- Turns a small gear motor's torque into the pull that closes one digit of a prosthetic hand.
- 400 a year: five in each of 80 hands.
- Datum: the face on which the gearhead seats; heights along the screw's axis.
- Motor shaft: a 3 mm shaft with a tang 1.44 mm thick, from 3.8 to 6.8 mm. It must carry no thrust.
- Bronze ring: takes the push on its upper face at 7.5 mm; bore 5.2 mm.
- Thrust ball bearing, 4 x 9 x 4 mm: takes the pull, against a seat at 13.5 mm.
- Nuts: 4 mm thread of 0.8 mm lead, working between 17 and 40 mm.
- Torque 98 mN m. Pull 290 N when gripping, 375 N when a bag hangs on the hand, 1.5 kN in an accident.
- The load must not turn the screw back. Greased; some dust and sweat.

One screw has to drive, carry thrust both ways and lock. I turn it from 303 stainless, which cuts a clean thread and needs no plating against sweat.

A hub of 7.5 mm diameter and 2 mm thickness, from 7.5 to 9.5 mm, stands between ring and bearing and takes both directions. At 1.5 kN its root shears over π x 4 x 2 = 25 mm², so 60 MPa.

The 4 mm shank runs to 41.5 mm and is threaded from 16 mm, so the nuts stay on full thread at both ends. The thread's core of about 3 mm sees 375 / 7.1 = 53 MPa under the bag and about 210 MPa in the accident. With 0.8 mm lead the thread rises only about 4°, so friction holds the load.

The 5 mm tail has a 1.5 mm slot that ends at 7.2 mm, 0.4 mm above the tang. The shaft turns the screw but can't be pushed by it.

The part in build123d (millimetres):

```python
"""Lead screw."""

from build123d import *

TANG = 1.5
TAIL_D = 5
TAIL_START = 4.2
TAIL_SLOT_END = 7.2
HUB_D = 7.5
HUB_START = 7.5
HUB_END = 9.5
SCREW_D = 4
SCREW_END = 41.5
CUT = Mode.SUBTRACT


def outline(corners, plane=Plane.XZ):
    """A sketch through corners (a, b) or (a, b, radius)."""
    with BuildSketch() as sketch:
        with BuildLine():
            Polyline([c[:2] for c in corners], close=True)
        make_face()
        for corner in corners:
            if len(corner) > 2:
                fillet(sketch.vertices().sort_by_distance((*corner[:2], 0))[0], corner[2])
    face = sketch.face()
    return plane * (face if face.normal_at().Z > 0 else -face)


def block(x0, x1, y0, y1, z0, z1):
    return Solid.make_box(abs(x1 - x0), abs(y1 - y0), abs(z1 - z0), Plane((min(x0, x1), min(y0, y1), min(z0, z1))))


r, tail = SCREW_D / 2, TAIL_D / 2
with BuildPart() as screw:
    revolve(outline([(0, TAIL_START), (tail, TAIL_START), (tail, HUB_START), (HUB_D / 2, HUB_START), (HUB_D / 2, HUB_END), (r, HUB_END),
                     (r, SCREW_END - 0.5), (r - 0.5, SCREW_END), (0, SCREW_END)]), Axis.Z)
    add(block(-TANG / 2, TANG / 2, -HUB_D, HUB_D, 0, TAIL_SLOT_END), mode=CUT)

result = screw.part
```
